- Front frame of a robot's tilting screen; it holds the display.
- Datum: middle of the front face; x, y and depth behind it, mm.
- Display: 225 x 354 x 5.5, centred at y -3.5, taped in. Picture 215 x 345, centred at y -2.
- Camera dome: 57 x 33 at the face and 59 x 34 at depth 2.5, y 191.5; camera screws at x ±40, depth 9. Microphone at x 50.
- Light bar: 188 x 5 at y -191.5; board screws at x ±104, depth 7.2.
- Metal frame: screws at x ±80, y -201 and 186, depth 12.
- Rear cover: meets at depth 9; screws at x ±121, y ±56 and ±168, depth 13. Its rim keeps a gate stub at x 132.5, y -25, up to 16 long and 0.6 high.
- Tilt axis: y -198.5, depth 18, ±25°; no open gap may show below the screen.
- Neck: 60 wide; its front edge is 21 below the tilt axis and 8 ahead of it, and its sides rise higher only from 3 ahead. Inside it, the tilt gearbox starts 7 behind the axis. A camera housing 40 wide is glued to its front, level with that edge, after the screen is fitted.
- Load: 50 N on the top edge.
- Room: 300 x 460. 600 a year.

I mould this in PC-ABS, which takes knocks better than plain ABS. The outline is 265 x 423 mm with 35 mm corners and a 2.5 mm wall.

The window is 1 mm larger than the picture all round. The tape keeps a land of 4 mm at the sides and 5 mm below, but only 2 mm at the top. Short ribs locate the panel with about 1 mm of room, since glass and plastic expand differently.

Sixteen bosses stand at the depths asked for, with tapered pilot holes for thread-forming screws. The frame's upper bosses lie about 25 mm below the top edge. They take a 50 N push at some 26 N each and pass it to the metal.

A 1.5 mm lip behind the rim locates the rear cover. Under the lower edge an apron of 20.4 mm radius, concentric with the tilt axis, covers the gap when the screen is level or tilts forward. Tilted back it can't do so alone: from about 14° its rear edge is ahead of the neck, and at 25° a gap of 4 mm would show in front. At each side a gap would open as soon as the screen tilts back, and be about 10 mm wide at 25°. A deeper apron would hit the tilt gearbox, which it clears by only 1.2 mm at 25° forward. So the neighbours must close the rest. I ask the camera housing's designer for a lip 54 mm wide along the neck's front edge, whose top follows a 22 mm radius round the tilt axis as far as 15 mm ahead of it. There it stands 1 mm higher than the apron's rear edge at 25° back, and the bezel's lower front edge, which sweeps a radius of 21 mm, clears it by 1 mm. I ask the rear cover's designer for a cheek on each side of the neck, 2 mm clear of it, from depth 12 to 26 and down to 23 mm below the axis. The apron ends at depth 15, so the cheeks overlap its sides by 3 mm. With both, only running clearances of 1 to 2 mm show from ahead or from the side. Neither the lip nor the cheeks are drawn yet. Without them the gaps show and the screen misses that need, so both must be settled before this is made. The runner feeds the rear edge, where the cover hides the gates.

The part in CadQuery (millimetres):

```python
"""Bezel."""

from math import cos, hypot, radians, sin, sqrt, tan
import cadquery as cq

WALL, DRAFT = 2.5, 1  # mouldings
PILOT = {2.2: 1.7, 2.9: 2.3, 4.2: 3.3}  # for thread-forming screws
LENS_PLAY = 0.1
TILT_Y = 74
TILT_Z = 928
HEAD_Y, HEAD_Z = 56, 1126.5
HEAD_W, HEAD_H, HEAD_CORNER, HEAD_BOW, HEAD_EDGE = 265, 423, 35, 3, 3
BEZEL_DEPTH, BEZEL_LIP, LIP_INSET = 9, 1.5, 1.4
BACK_GATE, GATE_POCKET = (HEAD_W / 2, -25), (16, 0.6)  # a pocket in the bezel's rear edge takes what is left of the gate on the back's rim
SCREEN, SCREEN_Y = (215, 345), -2
PANEL = (225, 354, 5.5)
PANEL_Y = -3.5
PANEL_ROOM = 1
DOME = (57, 33)
DOME_Y = 191.5
DOME_SINK = 5
MIC_X, MIC_D = 50, 3
BAR, BAR_Y = (188, 5), -191.5
FRAME_DEPTH = 12
FRAME_SCREWS = [(x, y) for x in (-80, 80) for y in (-201, 186)]
BACK_SCREWS, BACK_BOSS = [(x, y) for x in (-121, 121) for y in (-168, -56, 56, 168)], 13
APRON_W, APRON_R, APRON_DEPTH, APRON_ROOT = 53.6, 20.4, 15, (-210, -211)  # a guard round the tilt axis, under the bezel
CAMERA_SCREWS, CAMERA_DEPTH, BAR_SCREWS, BAR_BOARD_DEPTH = 40, 9, 104, 7.2


def polar(radius, angle):
    return radius * cos(radians(angle)), radius * sin(radians(angle))


def plan(z, half, front, rear, corner, bow):
    """A rounded outline at height z, whose front and rear are bowed."""
    outline = (
        cq.Workplane("XY", origin=(0, 0, z))
        .moveTo(-half, bow - front)
        .threePointArc((0, -front), (half, bow - front))
        .lineTo(half, rear - bow)
        .threePointArc((0, rear), (-half, rear - bow))
        .close()
        .val()
    )
    return outline.fillet2D(corner, outline.Vertices())


def cones(places, d, z0, z1, draft=DRAFT):
    """Bosses or core pins, d across at z0, that narrow toward z1."""
    height = abs(z1 - z0)
    tip = d - 2 * height * tan(radians(draft))
    cone = cq.Solid.makeCone(d / 2, tip / 2, height, cq.Vector(0, 0, z0), cq.Vector(0, 0, z1 - z0))
    return cq.Workplane("XY").pushPoints(places).eachpoint(lambda loc: cone.moved(loc))


def head_plan(depth, inset):
    corner = HEAD_CORNER - min(inset, 2.5 + inset / 8)
    return plan(-depth, HEAD_W / 2 - inset, HEAD_H / 2 - inset, HEAD_H / 2 - inset, corner, HEAD_BOW)


PIVOT_IN_HEAD = (TILT_Z - HEAD_Z, HEAD_Y - TILT_Y)  # y, z


def bezel_body(inset=0):
    """A drafted rim whose front edge is rounded; with inset, the room inside."""
    radius = max(HEAD_EDGE - inset, 0.8)
    edge = inset + (BEZEL_DEPTH - inset - radius) * tan(radians(DRAFT))
    rounding = [head_plan(inset + radius - up, edge + radius - out) for out, up in (polar(radius, a) for a in (0, 30, 60, 90))]
    rim = cq.Solid.makeLoft([head_plan(BEZEL_DEPTH, inset), rounding[0]])
    return cq.Workplane(obj=rim).union(cq.Solid.makeLoft(rounding))


CAMERA_PLACES = [(-CAMERA_SCREWS, DOME_Y), (CAMERA_SCREWS, DOME_Y)]
BAR_PLACES = [(-BAR_SCREWS, BAR_Y), (BAR_SCREWS, BAR_Y)]
DOME_B = hypot(DOME[1] / 2, DOME_SINK)
DOME_A = DOME_B * DOME[0] / DOME[1]


def apron(inset=0):
    """The guard that covers the gap under the bezel from the front, up to about 14 degrees of tilt back; with inset, the room inside.
    Beyond that the front needs a lip on the camera housing. The sides need cheeks on the rear cover at any tilt back. Neither is drawn yet."""
    (y, z), half, lean = PIVOT_IN_HEAD, APRON_W / 2 - inset, APRON_DEPTH * tan(radians(DRAFT))
    barrel = cq.Workplane("YZ").moveTo(y, z).circle(APRON_R - inset).extrude(APRON_W, both=True)
    sides = (
        cq.Workplane("XZ")
        .polyline([(-half, -APRON_DEPTH), (half, -APRON_DEPTH), (half - lean, 0), (lean - half, 0)])
        .close()
        .extrude(HEAD_H)
    )
    return (
        cq.Workplane("YZ")
        .polyline([(APRON_ROOT[0] + inset, 0), (y - 30, 0), (y - 30, -APRON_DEPTH), (APRON_ROOT[1] + inset, -APRON_DEPTH)])
        .close()
        .extrude(half + 1, both=True)
        .intersect(barrel)
        .intersect(sides)
    )


def gate_pocket():
    length, depth = GATE_POCKET
    return (
        cq.Workplane("YZ", origin=(*BACK_GATE, -BEZEL_DEPTH))
        .polyline([(-length / 2 - depth, 0), (length / 2 + depth, 0), (length / 2, depth), (-length / 2, depth)])
        .close()
        .extrude(LIP_INSET, both=True)
    )


def ribs(width, length, pitch_x, pitch_y):
    """Four drafted ribs round the display."""
    height = 3
    lean = 2 * height * tan(radians(DRAFT))
    rib = (
        cq.Workplane("XY", origin=(0, 0, -WALL))
        .rect(width, length)
        .workplane(offset=-height)
        .rect(width - lean, length - lean)
        .loft()
        .val()
    )
    return cq.Workplane("XY", origin=(0, PANEL_Y, 0)).rarray(pitch_x, pitch_y, 2, 2).eachpoint(lambda loc: rib.moved(loc))


root = sqrt(1 - ((DOME_SINK - WALL) / DOME_B) ** 2)

# the lip that locates the back
lip = (
    cq.Workplane("XY")
    .newObject([head_plan(BEZEL_DEPTH, LIP_INSET), head_plan(BEZEL_DEPTH, WALL)])
    .toPending()
    .extrude(-BEZEL_LIP)
)

bezel = (
    bezel_body()
    .cut(bezel_body(WALL))
    .union(lip)
    .cut(gate_pocket())
    .union(apron())
    .cut(apron(WALL))
)

for places, screw, depth in ((FRAME_SCREWS, 2.9, FRAME_DEPTH), (BACK_SCREWS, 2.9, BACK_BOSS), (CAMERA_PLACES, 2.2, CAMERA_DEPTH), (BAR_PLACES, 2.2, BAR_BOARD_DEPTH)):
    bezel = bezel.union(cones(places, 2.15 * screw, -WALL, -depth))
    bezel = bezel.cut(cones(places, PILOT[screw] + 0.1, -depth, -1.7, 0.5))

# ribs that locate the display
bezel = bezel.union(ribs(1.5, 30, PANEL[0] + 2 * PANEL_ROOM + 1.6, 220))
bezel = bezel.union(ribs(16, 1.5, 190, PANEL[1] + 2 * PANEL_ROOM + 1.6))

window = (
    cq.Workplane("XY", origin=(0, SCREEN_Y, 0))
    .rect(SCREEN[0] + 2 * PANEL_ROOM, SCREEN[1] + 2 * PANEL_ROOM)
    .extrude(-WALL)
    .edges("|Z")
    .fillet(1 + PANEL_ROOM)
)
openings = (
    cq.Workplane("XY")
    .pushPoints([(0, DOME_Y)])
    .ellipse(DOME_A * root + 0.1, DOME_B * root + 0.1)
    .pushPoints([(MIC_X, DOME_Y)])
    .circle(MIC_D / 2)
    .pushPoints([(0, BAR_Y)])
    .slot2D(BAR[0] + 2 * LENS_PLAY, BAR[1] + 2 * LENS_PLAY)
    .extrude(-WALL)
)

result = bezel.cut(window).cut(openings)
```
